- Number needed: 800 a year, two to a machine.
- Job: holds the bumper bar of a 235 kg tracked mower out in front of its mounting bracket.
- Datum: the bracket's upright front face and its lower edge.
- Bracket: a folded angle. Its upright face is flat from 0 to 33 above the lower edge, where the bend begins. It ends 307 either side of the machine's middle.
- Bumper bar: rectangular tube, 20 deep and 40 high. Its rear face is 77 ahead of the datum, and its middle is 18 above the lower edge.
- Loads: 4,600 N straight back, which one stay may have to take alone when the tracks push against a post; 1,200 N sideways on the pair when the machine swings against one.
- Outdoors, knocked often.

A plain plate on edge spans the 77 mm and carries the push in line: 4,600 N on 6 × 30 mm is 26 MPa.

The sideways knock decides the thickness. Each stay takes 600 N and, welded at both ends, bends with 600 × 38.5 = 23 N m. At 6 mm that is 128 MPa. At 4 mm it would be 289 MPa, which leaves little in S355 for a harder hit.

The height is 30 mm. It stands from 3 to 33 mm above the bracket's lower edge, so the whole end meets flat metal and there is room for a weld below. On the bar it leaves 5 mm above and below.

The piece is a laser-cut rectangle without holes or folds. It is small enough to tumble, which takes the sharpness off its edges before welding.

The part in FreeCAD (millimetres):

```python
"""Bumper stay. y = 0 is the bracket's front face, with the bar toward -y; z = 0 is the stay's mid-height, 18 above the bracket's lower edge."""

import FreeCAD as App
import Part
from FreeCAD import Vector

LENGTH = 1240
RAIL_FRONT = -479
CROSS = (40, 50, 3)
CROSS_FACE = RAIL_FRONT - CROSS[0]
BUMPER = (20, 40, 2.5)
BUMPER_Y = -LENGTH / 2 + BUMPER[0] / 2
SADDLE_T = 4
STAY_T = 6
STAY_H = 30
SADDLE_FACE = CROSS_FACE - SADDLE_T

stay_length = SADDLE_FACE - BUMPER_Y - BUMPER[0] / 2
stay = Part.makeBox(STAY_T, stay_length, STAY_H, Vector(0, -stay_length, -STAY_H / 2))

result = stay
Part.show(result)
```
